The index finger's frame in a powered prosthetic hand runs outside a side plate, while the toothed sector that drives it runs inside. It also drives the thumb. Origin: finger axis; y toward the palm side, z toward the fingertips; sizes in mm.

- 6 mm axle at the origin. The frame runs 0.15 outside a bush's flange; the sector's face lies 7.5 inside that flange.
- The side plate between them ends in a 7 mm radius round the axis. On the palm side its edge runs on straight from there, at y = 7, down to z = −11.
- From the pose given here the frame swings 46° open and 4° shut, or 7° shut with wear and flex.
- The sector has M3 clearance holes at radius 13.5, −28° and +14°, and a 4 mm dowel midway. The screws' thread is in the middle finger's frame, beyond the sector.
- The thumb's link turns on a 4 mm pin at radius 11, 195°, on the outer side, starting 5.3 from the flange.
- A printed fingertip has a slot 7.2 × 5.2. It starts round (18, 20), rises 6° and ends round a centre 29.5 further on.
- Worst loads: 260 N at the tip, 65 from the axis; 1.7 kN from the link.
- 200 a year.

The frame has to get past the side plate to reach the sector. A thick bridge does that: it stands 7.65 mm above the 5 mm plate, and its inner edge stays 9.1 mm from the axis, 2.1 mm clear of the side plate's rounded end. The bridge's lower end comes nearer to the straight edge below: 0.95 mm with the hand shut, and 0.56 mm at the full 7°. Plate and bridge are milled in one piece, because a joint there would carry the whole grip.

The link's 17 N m passes through the dowel, 12.6 mm from the axis: 1.35 kN, or 107 MPa of shear. The two screws only clamp.

The blade is 7 mm wide, to suit the fingertip's slot with room for glue. At its root, 260 N × 47 mm / 41 mm³ = 300 MPa. That rules out soft aluminium; 7075-T6 yields near 500.

Opposite the blade, an eye of 5 mm radius holds the link's pin in a press fit. Outline, bridge and all holes are cut in one set-up, so axle, dowel and pin stay true to each other.

The model, in build123d:

```python
"""Index finger. x runs toward the palm side and y toward the fingertips, from the finger axis; z = 0 is the plate's outer face, and z runs inward to the sector."""

import math
from build123d import *

CHEEK_X, CHEEK_THICK = 14, 6  # half the gap between the two side plates, and their thickness; SECTOR_X and INDEX_X count from the gap's middle
CHEEK_OUT = CHEEK_X + CHEEK_THICK
LEAD_IN = 0.3
AXLE_D = 6
BUSH_FLANGE = 1
END_PLAY = 0.15
SECTOR_X = -13.5
PLATE_THICK, HUB_R, BRIDGE_R, BRIDGE_ANGLES, BRIDGE_LOBE_R, BRIDGE_HOLE = 5, 7, 13.5, [-28, 14], 3.8, 3.2
BRIDGE_DOWEL_D = 4
INDEX_X = -CHEEK_OUT - BUSH_FLANGE - END_PLAY - PLATE_THICK
BLADE_ROOT, BLADE_RISE, BLADE_LONG, BLADE_WIDE = (18, 20), 6, 29.5, 7  # from the finger axis
CRANK_R = 11
FINGER_CRANK_ANGLE = 195
EYE_R = 5
LINK_PIN_D = 4


def toward(origin, distance, angle):
    return origin[0] + distance * math.cos(math.radians(angle)), origin[1] + distance * math.sin(math.radians(angle))


BRIDGE_HOLES = [toward((0, 0), BRIDGE_R, angle) for angle in BRIDGE_ANGLES]
BRIDGE_DOWEL_AT = tuple((a + b) / 2 for a, b in zip(*BRIDGE_HOLES))
INDEX_PIN_HOLE = toward((0, 0), CRANK_R, FINGER_CRANK_ANGLE)
FLIP = Rot(180, 0, 0)
DOWN = (Align.CENTER, Align.CENTER, Align.MAX)


def sink(diameter, depth):
    """A hole from each of the current places, down its z axis."""
    Cylinder(diameter / 2, depth, align=DOWN, mode=Mode.SUBTRACT)


def countersink(diameter):
    Cone(0, diameter / 2, diameter / 2, align=DOWN, mode=Mode.SUBTRACT)


def belt(*wheels):
    """The face inside a belt that runs anticlockwise round wheels of (x, y, radius); a negative radius presses from outside."""
    runs = []
    for (x0, y0, r0), (x1, y1, r1) in zip(wheels, [*wheels[1:], wheels[0]]):
        out = math.degrees(math.atan2(y1 - y0, x1 - x0) - math.acos((r0 - r1) / math.hypot(x1 - x0, y1 - y0)))
        runs.append((Vector(toward((x0, y0), r0, out)), Vector(toward((x1, y1), r1, out))))
    edges = []
    for (start, end), (following, _) in zip(runs, [*runs[1:], runs[0]]):
        edges.append(Edge.make_line(start, end))
        if (following - end).length > 1e-6:
            edges.append(Edge.make_tangent_arc(end, end - start, following))
    return Face(Wire(edges))


def locating_holes():
    """For the axle and the dowel, which both come from below."""
    for spot, diameter in (((0, 0), AXLE_D), (BRIDGE_DOWEL_AT, BRIDGE_DOWEL_D)):
        with Locations(Pos(spot) * FLIP):
            sink(diameter, 20)
            countersink(diameter + 2 * LEAD_IN)


def on_blade(along, across=0.0):
    return toward(toward(BLADE_ROOT, along, BLADE_RISE), across, BLADE_RISE + 90)


def finger_outline(crank):
    r = BLADE_WIDE / 2
    heel = (*INDEX_PIN_HOLE, EYE_R) if crank else (0, 0, HUB_R)
    return belt(heel, *((*hole, BRIDGE_LOBE_R) for hole in BRIDGE_HOLES), (*on_blade(0, -r - 3.5), -3.5), (*on_blade(BLADE_LONG), r), (*on_blade(-4, r - 9), 9))


def bridge_outline():
    return belt(*((*hole, BRIDGE_LOBE_R - 0.3) for hole in BRIDGE_HOLES))


with BuildPart() as finger:
    extrude(finger_outline(True), PLATE_THICK)
    extrude(bridge_outline(), SECTOR_X - INDEX_X)  # reaches past the side plate to the sector
    locating_holes()
    with Locations((0, 0, SECTOR_X - INDEX_X)):
        with Locations(*BRIDGE_HOLES):
            sink(BRIDGE_HOLE, 20)
        with Locations(INDEX_PIN_HOLE):
            sink(LINK_PIN_D, 20)

result = finger.part
```
